This is the back half of the gear case in a toy robot's torso; 200,000 are needed a year. Datum: x across, y up from the floor, z forward, with an upright 3 mm shaft on x = z = 0.

- Shaft bearings at y 20.6–23.5 and 46.1–49, shared with the front case at z = 0. The upper one carries 3.1 N down the shaft, onto a washer whose top is at y 46.
- A gear of 6.6 mm radius turns on the shaft at y 33.7–36.9.
- A slider at z −6.2 to −3.2 moves up 8 mm. Guide its faces at x = ±12.6 (y 23–51, 6 N inward) and ±19.4 (y 49–73).
- A 2 mm cam pin at (0, 67) loads this part with up to 70 N if the slider jams in mid-stroke.
- A pinion of 3.7 mm radius turns at (15.6, 57), forward of z = −2.9.
- The front case's plate lies at z 3.7–5.1, between this part's walls and the cover, with 4.8 mm holes in line with the cover's screws.
- Cover, 1.4 mm thick, with its back at z = 5.1; screws 2.2 × 6.5 at (±9.4, 30.6), (22.5, 70), (−27.4, 60).
- Keep clear of the battery wall at z = −9.8 and of 5 mm posts at (±6.6, 24.3).

Nearly everything here stands on one floor and faces forward, so the part is a single ABS moulding from a plain two-part mould. The floor is 1.4 mm thick, with its face at z = −6.4, 0.2 mm behind the slider.

Four walls, 1.2 mm thick at the tip, guide the slider. Their draft of 0.6 degrees takes the side gap from 0.25 mm at the rim to 0.14 at the floor. One outer wall is hollowed to clear the pinion by 0.5 mm. Cross walls and two braces tie the inner guides to the lower bearing.

The half bearings are bored 3.16 mm. The cam pin sits 1.9 mm deep, but the lead-in and the pin's own chamfer take 0.5 mm of that, so 70 N gives 70 / (2 × 1.4) = 25 MPa; ABS yields at about 40. Its boss stands 1.5 mm behind the floor and still clears the battery wall by 0.5 mm.

The gear reaches z = −6.6, past the floor's face, so a 7 × 5.5 mm window lets it through. Below y = 27 the floor narrows to 7.4 mm to pass between the posts. The screw posts rise to z = 5.1 and take 5.1 mm of thread.

The part in build123d (millimetres):

```python
"""Case rear."""

from math import hypot, radians, sqrt, tan
from build123d import *

LEFT, RIGHT = 1, -1
RIB = 1.2  # ribs and case walls
DRAFT = 1.0
PIN_DRAFT = 0.6
GAP = 0.1  # between mouldings that lie in each other
PILOT = 1.8
BOSS = 4.6
PIN_SEAT = 2.04
SHAFT_D = 3
COLLAR_Z = (44.5, 45.5)
WASHER = 0.5
MODULE = 0.5
PINION_TEETH = 12
WHEEL_TEETH = 40
CAM_TEETH = 62
CROWN_AXLE, CAM_AXLE = (0, 44.5), (0, 67)
TO_CLUTCH, TO_CAM, AXLE_SPAN = MODULE * WHEEL_TEETH, MODULE * (PINION_TEETH + CAM_TEETH) / 2, CAM_AXLE[1] - CROWN_AXLE[1]
CLUTCH_RISE = (TO_CLUTCH**2 - TO_CAM**2 + AXLE_SPAN**2) / (2 * AXLE_SPAN)
CLUTCH_AXLE = (sqrt(TO_CLUTCH**2 - CLUTCH_RISE**2), CROWN_AXLE[1] + CLUTCH_RISE)
SPIN_GEAR_Z = (33.7, 36.9)
SLIDER_Z = (-6.2, -3.2)
YOKE_X = 19.4
RACK_BACK = 12.6
CASE_BACK, CASE_FRONT = (-7.8, -6.4), (3.7, 5.1)
CASE_Y, BEARING_Y, BEARING_L = (27, 84.6), (20.5, COLLAR_Z[1] + WASHER), 3
PLATE_SCREWS = [(9.4, 30.6), (-9.4, 30.6), (22.5, 70), (-27.4, 60)]
PINION_ROOM = 4.2


def slope(angle):
    return tan(radians(angle))


def symmetric(half):
    """The whole outline of a left half that starts and ends on the middle line."""
    return [*half, *((-x, y) for x, y in half[-2:0:-1])]


def each(value, count):
    return list(value) if isinstance(value, (list, tuple)) else [value] * count


def inset(points, by):
    """An anticlockwise polygon with each side moved inward."""
    count = len(points)
    sides = []
    for k, shift in enumerate(each(by, count)):
        (x0, y0), (x1, y1) = points[k], points[(k + 1) % count]
        length = hypot(x1 - x0, y1 - y0)
        a, b = (y0 - y1) / length, (x1 - x0) / length
        sides.append((a, b, a * x0 + b * y0 + shift))
    return [((c * e - b * f) / (a * e - b * d), (a * f - c * d) / (a * e - b * d)) for (a, b, c), (d, e, f) in zip(sides[-1:] + sides, sides)]


def rounded(points, radii, z=0):
    """The wire of a polygon with round corners at height z."""
    corners = [Vector(*p, z) for p in points]
    arcs = []
    for k, radius in enumerate(each(radii, len(corners))):
        here = corners[k]
        back, on = corners[k - 1] - here, corners[(k + 1) % len(corners)] - here
        reach = min(radius / slope(back.get_angle(on) / 2), 0.48 * back.length, 0.48 * on.length)
        arcs.append(Edge.make_tangent_arc(here + back.normalized() * reach, -back, here + on.normalized() * reach))
    return Wire([edge for arc, after in zip(arcs, arcs[1:] + arcs) for edge in (arc, Edge.make_line(arc @ 1, after @ 0))])


def prism(points, root, tip, draft=DRAFT, corner=0):
    """A polygon, given at the tip, that widens toward its root."""
    grow = abs(tip - root) * slope(draft)
    levels = [(inset(points, -grow), root, grow), (points, tip, 0)]
    if corner:
        return Solid.make_loft([rounded(p, [r + more for r in each(corner, len(p))], z) for p, z, more in levels], ruled=True)
    return Solid.make_loft([Wire.make_polygon([(*q, z) for q in p]) for p, z, _ in levels], ruled=True)


def oblong(x0, x1, y0, y1):
    (x0, x1), (y0, y1) = sorted((x0, x1)), sorted((y0, y1))
    return [(x0, y0), (x1, y0), (x1, y1), (x0, y1)]


def slab(x0, x1, y0, y1, root, tip, draft=DRAFT, corner=0):
    return prism(oblong(x0, x1, y0, y1), root, tip, draft, corner)


def post(at, root, tip, d, draft=PIN_DRAFT):
    """A boss or a core pin along Z, d across at its tip."""
    base, length = Plane((*at, root), x_dir=(1, 0, 0), z_dir=(0, 0, tip - root)), abs(tip - root)
    return Solid.make_cone(d / 2 + length * slope(draft), d / 2, length, base) if draft else Solid.make_cylinder(d / 2, length, base)


def rod(start, end, d):
    start, end = Vector(start), Vector(end)
    return Solid.make_cylinder(d / 2, (end - start).length, Plane(start, z_dir=end - start))


def turned(profile):
    """A solid about Z from its half section of (radius, z)."""
    return Solid.revolve(Face(Wire.make_polygon([(r, 0, z) for r, z in profile])), 360, Axis.Z)


def pilot(at, mouth, bottom):
    return post(at, mouth, bottom, PILOT - 2 * abs(bottom - mouth) * slope(PIN_DRAFT))


def socket(at, mouth, bottom, d, lead=0.3):
    """A blind bore with a lead-in."""
    r, step = d / 2, lead if bottom > mouth else -lead
    return Pos(*at) * turned([(0, mouth), (r + lead, mouth), (r, mouth + step), (r, bottom), (0, bottom)])


def sided(shape, side):
    return shape if side == LEFT else shape.mirror(Plane.YZ)


def both_sides(*shapes):
    return [sided(shape, side) for shape in shapes for side in (LEFT, RIGHT)]


def shaft_bearings(root):
    """Half bearings of the spin shaft; those of the two cases meet on its axis."""
    return [slab(-3.4, 3.4, y + 0.08, y + BEARING_L, root, 0, PIN_DRAFT).cut(rod((0, y - 1, 0), (0, y + 5, 0), SHAFT_D + 0.16)).solid() for y in BEARING_Y]


def case_outline(wide):
    low, high = CASE_Y
    return symmetric([(0, BEARING_Y[0] - 0.2), (3.7, BEARING_Y[0] - 0.2), (3.7, low), (wide, low), (wide, 41), (YOKE_X + 1.7, 48), (YOKE_X + 1.7, high - 3), (YOKE_X - 1.3, high), (0, high)])


(low, floor), rim = CASE_BACK, CASE_FRONT[0]
guide, side = RACK_BACK - 0.25, YOKE_X + 0.25
with BuildPart() as case:
    with BuildSketch(Plane.XY.offset(low)):
        Polygon(*case_outline(15), align=None)
        for x, y in PLATE_SCREWS[2:]:
            with Locations((x - 3 * x / abs(x), y)):
                SlotCenterToCenter(6, BOSS + 1)
        with Locations((0, sum(SPIN_GEAR_Z) / 2)):
            Rectangle(7, 5.5, mode=Mode.SUBTRACT)  # room for the spin gear
    extrude(amount=floor - low)
    walls = both_sides(slab(guide - RIB, guide, CASE_Y[0] + 0.2, 50, floor, rim, PIN_DRAFT), slab(side, side + RIB, 48.5, 71, floor, rim, PIN_DRAFT),
                       slab(2, guide - 0.5, CASE_Y[0] + 0.12, CASE_Y[0] + RIB + 0.05, floor, rim, PIN_DRAFT))
    walls += both_sides(slab(2, 3.2, BEARING_Y[0] + 2, CASE_Y[0] + 0.6, floor, -GAP, PIN_DRAFT))  # brace the lower bearing
    add([*walls, slab(-11.4, 11.4, CASE_Y[1] - RIB, CASE_Y[1] - 0.2, floor, rim, PIN_DRAFT), *shaft_bearings(floor)])
    add(post(CLUTCH_AXLE, rim, SLIDER_Z[1], 2 * PINION_ROOM), mode=Mode.SUBTRACT)  # the guide wall clears the clutch pinion
    add([post(at, floor, CASE_FRONT[1], BOSS) for at in PLATE_SCREWS])
    add(post(CAM_AXLE, low, low - 1.5, BOSS))
    add([socket(CAM_AXLE, floor, low - 0.5, PIN_SEAT), *(pilot(at, CASE_FRONT[1], -1) for at in PLATE_SCREWS)], mode=Mode.SUBTRACT)
    add([post(at, low, -1 - RIB, 2.2) for at in PLATE_SCREWS], mode=Mode.SUBTRACT)

result = case.part
```
